In a small toy that spins, two lithium pouch cells stand in plastic pockets, one on each side of the axis. Each needs something between its outer face and the pocket's wall, to stop rattle and to let the cell swell with age.
- Cell face: 18 mm wide and 10 mm high, with edges rounded by 1 mm.
- Wall behind it: 7 mm wide and taller than the cell.
- Gap: 0.8 mm at the foot, widening to 0.9 mm at the top.
- Swelling to allow for: 0.5 mm.
- Spin presses the cell outward with about 1 N.
- Temperature up to 60 °C.
- The cell slides into its pocket from above, and the part must go in with it.
- Two per toy, so 400,000 a year.

A pouch cell must never be clamped hard, so this has to be something that fills the gap and still gives. Soft foam does both. At 1 mm thick it fills the tapered gap from foot to top with a light squeeze, and when the cell has swollen by 0.5 mm there is still 0.3 mm left for the crushed foam at the tightest place.

The pad is 7 mm wide, like the wall that backs it, and 8 mm high, which keeps it on the flat part of the cell's face. That gives 54 mm², so the 1 N from the spin is only about 0.02 MPa.

I use self-adhesive foam tape: the pad is stuck to the cell first and slides in with it. The corners are rounded by 1.5 mm, so they are less likely to peel on the way down. A steel-rule die cuts the pads from the roll, with a cheap tool and no further work.

The model, in build123d:

```python
"""Cell pad."""

import functools
from build123d import *

PAD = (7, 8, 1)  # soft foam tape on the cell's outer face, which gives as the cell swells
PAD_ROUND = 1.5


@functools.cache
def make_cell_pad():
    with BuildPart() as pad:
        with BuildSketch():
            RectangleRounded(PAD[0], PAD[1], PAD_ROUND)
        extrude(amount=PAD[2])
    return pad.part


result = make_cell_pad()
```
